Take the rear face of a 30 x 62 x 16 bearing as the datum: this part clamps the outer ring there, against 460 N of thrust toward the rear. The ring's face is bare from 53.3 mm diameter outward, the housing's seat is a ring 76 mm across with four 10 mm screw bosses, lies 0.18 mm below the datum, with the housing lower all round it, and has four M4 threads on a 77 mm circle at 45°, and a press sleeve of about 40 mm and later a turning circlip must pass through the middle. The part also holds an encoder's spring mount, 0.4 mm thick, by two M3 x 4 screws 82 mm apart on the x axis, and the encoder's cable, tied 56 mm from the centre at 76°; it works inside a warm, closed servo motor, of which 3,000 are built a year.

A flat plate does all three jobs, so it is laser cut from 4 mm S355, drilled, tapped and zinc plated, with no tool to pay for.

The bore of 55 mm covers the outer ring's face from 27.5 mm radius outward, and leaves ample room for the press sleeve and the circlip. The rim is 92 mm across: it overhangs the seat, and leaves 3.5 mm of steel outside the threads for the encoder's screws. As the bearing stands 0.18 mm proud of that seat, the four screws pull the plate down onto the ring and not onto the housing. Thrust adds only 460 / 4 = 115 N to each screw.

The thickness also suits the encoder's screws: an M3 x 4 passes through the 0.4 mm mount and finds 3.6 mm of thread without touching the housing below.

A tab 8 mm wide runs out to 64 mm radius at 76°. The cable is tied round it, which saves a separate clip.

The part in FreeCAD (millimetres):

```python
"""Bearing retainer. Clamps the rear bearing's outer ring and carries the encoder's mount; the encoder leads are tied to its tab."""

import math
import FreeCAD as App
import Part
from FreeCAD import Vector

RETAINER_D, RETAINER_BORE, RETAINER_T, RETAINER_CIRCLE = 92, 55, 4, 77
TIE_TAB_W, TIE_TAB_R, TIE_TAB_ANGLE = 8, 64, 76
WING_SPAN = 82
THREAD = {3: (0.5, 2.5, 3.4), 4: (0.7, 3.3, 4.5), 5: (0.8, 4.2, 5.5), 6: (1, 5, 6.6), 8: (1.25, 6.8, 9), 10: (1.5, 8.5, 11)}


def turned(point, angle):
    """The point (x, y), turned about the origin."""
    c, s = math.cos(math.radians(angle)), math.sin(math.radians(angle))
    return (point[0] * c - point[1] * s, point[0] * s + point[1] * c, *point[2:])


def around(point, count, start=0):
    return [turned(point, start + k * 360 / count) for k in range(count)]


RETAINER_HOLES = around((RETAINER_CIRCLE / 2, 0), 4, 45)
WING_HOLES = around((WING_SPAN / 2, 0), 2)

# Outline: the disc's rim, broken by the round-ended tab
r, w = RETAINER_D / 2, TIE_TAB_W / 2
root = math.sqrt(r**2 - w**2)
a, b, tip, c, d, back = [
    Vector(*turned(point, TIE_TAB_ANGLE))
    for point in (
        (root, -w, 0),
        (TIE_TAB_R - w, -w, 0),
        (TIE_TAB_R, 0, 0),
        (TIE_TAB_R - w, w, 0),
        (root, w, 0),
        (-r, 0, 0),
    )
]
outline = Part.Wire([
    Part.LineSegment(a, b).toShape(),
    Part.Arc(b, tip, c).toShape(),
    Part.LineSegment(c, d).toShape(),
    Part.Arc(d, back, a).toShape(),
])
retainer = Part.Face(outline).extrude(Vector(0, 0, RETAINER_T))

for places, d in (([(0, 0)], RETAINER_BORE), (RETAINER_HOLES, THREAD[4][2]), (WING_HOLES, 3)):
    for x, y in places:
        retainer = retainer.cut(Part.makeCylinder(d / 2, RETAINER_T + 2, Vector(x, y, -1)))

result = retainer
Part.show(result)
```
